A walking robot has many hinge joints, each turned by a small servo. This bracket carries the servo's motion to the next piece of the limb. Take the joint's axis and the servo's mid-plane as datum, in mm.
1. The servo turns two discs on its axis, 20 across, with outer faces 25.75 either side of the mid-plane. Each has four screw holes on a 14 circle, in line with and square to the limb. The undriven disc can slide on its journal, 0.6 inward and 0.25 outward, until its four screws draw it to the bracket.
2. One disc also takes a central screw with a 5.6 head, driven after the bracket is on.
3. The next piece meets the bracket on a flat face 26 from the axis, with four M2 screws on a 14 circle, at 45 degrees to the servo's axis. In each shoulder that piece is another servo's disc, and its central screw, also with a 5.6 head, is driven through this face.
4. The servo's near end and its lead sweep a radius of 19 inside.
5. It holds 0.91 N m for seconds and sees 1.67 N m at stall.
6. A cable bundle is tied to its outside.
7. 8,000 a year.

At 8,000 a year a progressive die pays, and the part leaves it pierced and bent, ready for paint. It is a U of 1.2 mm 5052-H32: two cheeks on the discs, 51.5 mm apart inside, and a web at 26 mm. The undriven disc slides to take up the bends' scatter and the paint.

The driven disc puts the torque into one cheek. That cheek is 20 mm wide; at its weakest row beyond the disc, the two tie holes, the section modulus is 59 mm³, so stall gives 1670/59 = 28 MPa.

The web is twisted and is the weaker part. A 5 mm lip along each edge stiffens it. The lips lie one thickness outside the cheeks, so the cheeks' bends keep their full 20 mm. Round reliefs 2.4 mm wide part the bends and leave a 17.2 mm neck. I expect their roots to yield locally at full stall; this is to be tested.

The lips pass 23 mm from the axis, clear of the lead. A 7.5 mm hole in each cheek passes the central screw's head. A 6.2 mm hole in the web does the same for the shoulder disc's screw.

The model, in build123d:

```python
"""Yoke."""

import math
from build123d import *

SHEET = 1.2  # the inside bend radius is one thickness
BEND = 2 * SHEET  # outside radius of a bend
M2_CLOSE = 2.2
M2_CLEAR = 2.4
HORN_FACE = 25.75
HORN_CIRCLE = 14
HORN_HOLES = [(HORN_CIRCLE / 2 * math.cos(a), HORN_CIRCLE / 2 * math.sin(a)) for a in map(math.radians, (0, 90, 180, 270))]
WEB_HOLES = [(HORN_CIRCLE / 2 * math.cos(a), HORN_CIRCLE / 2 * math.sin(a)) for a in map(math.radians, (45, 135, 225, 315))]
CHEEK_W, CHEEK_HOLE, WEB_HOLE = 20, 7.5, 6.2
YOKE_L, YOKE_HALF = 26, HORN_FACE + SHEET
YOKE_LIP = 5
LIP_HALF, LIP_GAP = CHEEK_W / 2 + SHEET, 0.3  # the lips run up to the cheeks and lie one thickness outside them, so the cheeks' bends keep their full width
LIP_RELIEF, WEB_NECK = 2 * SHEET, 17.2  # a wide round relief, and the web that it leaves to carry the joint's torque
TIE_X, TIE_Y = 17.5, 6
THROUGH = 200


def outline(corners):
    """A polygon of (u, v) or (u, v, corner radius)."""
    area = sum(a[0] * b[1] - a[1] * b[0] for a, b in zip(corners, [*corners[1:], corners[0]]))
    with BuildSketch() as shape:
        Polygon(*[c[:2] for c in (corners if area > 0 else corners[::-1])], align=None)
        for corner in corners:
            if len(corner) > 2 and corner[2]:
                fillet(shape.vertices().sort_by_distance((*corner[:2], 0))[0], corner[2])
    return shape.sketch


def bent(points, t=SHEET):
    """Section of a sheet whose outer skin follows the points, bent one way with an inside radius of t."""
    skin = [Vector(*p) for p in points]
    ways = [(b - a).normalized() for a, b in zip(skin, skin[1:])]
    inward = [Vector(0, 0, math.copysign(1, ways[0].cross(ways[1]).Z)).cross(w) for w in ways]
    inner = [p + (a + b) * (t / (1 + a.dot(b))) for p, a, b in zip(skin, [inward[0], *inward], [*inward, inward[-1]])]
    radii = [0, *[t] * (len(skin) - 2), 0]
    return outline([*[(p.X, p.Y, 2 * r) for p, r in zip(skin, radii)], *[(p.X, p.Y, r) for p, r in zip(inner[::-1], radii)]])


def circles(centres, d):
    with BuildSketch() as shape:
        with Locations(*centres):
            Circle(d / 2)
    return shape.sketch


def lipped_web(plain, length, half, height):
    """Turns up both edges of a U's web at x = length, and pierces it; a round relief parts each lip's bend from the cheeks' bends."""
    relief = half - BEND - LIP_RELIEF / 2
    with BuildPart() as bracket:
        add(plain)
        with BuildSketch():
            with Locations((length, -LIP_HALF), (length, LIP_HALF)):
                Rectangle(2 * BEND, 2 * BEND)
        extrude(amount=relief, both=True, mode=Mode.SUBTRACT)
        with BuildSketch():
            add(bent([(length - height, -LIP_HALF), (length, -LIP_HALF), (length, LIP_HALF), (length - height, LIP_HALF)]))
        extrude(amount=relief, both=True)
        with BuildSketch():  # the lips' ends
            with Locations((length - (height + BEND) / 2, 0)):
                with GridLocations(0, 2 * LIP_HALF - SHEET, 1, 2):
                    Rectangle(height - BEND, SHEET)
        extrude(amount=half - SHEET - LIP_GAP, both=True)
        with BuildSketch(Plane.YZ.offset(length)):
            with GridLocations(WEB_NECK + LIP_HALF, 2 * relief, 2, 2):
                SlotOverall(LIP_HALF, LIP_RELIEF)
            Circle(WEB_HOLE / 2)
            add(circles(WEB_HOLES, M2_CLOSE))
        extrude(amount=-BEND, mode=Mode.SUBTRACT)
    return bracket.part


with BuildPart() as yoke:
    with BuildSketch(Plane.XZ):
        add(bent([(-CHEEK_W, -YOKE_HALF), (YOKE_L, -YOKE_HALF), (YOKE_L, YOKE_HALF), (-CHEEK_W, YOKE_HALF)]))
    extrude(amount=CHEEK_W, both=True)
    with BuildSketch():
        SlotCenterPoint((YOKE_L, 0), (0, 0), CHEEK_W)
        Circle(CHEEK_HOLE / 2, mode=Mode.SUBTRACT)
        add(circles([*HORN_HOLES, (TIE_X, -TIE_Y), (TIE_X, TIE_Y)], M2_CLEAR), mode=Mode.SUBTRACT)
    extrude(amount=THROUGH, both=True, mode=Mode.INTERSECT)

result = lipped_web(yoke.part, YOKE_L, YOKE_HALF, YOKE_LIP)
```
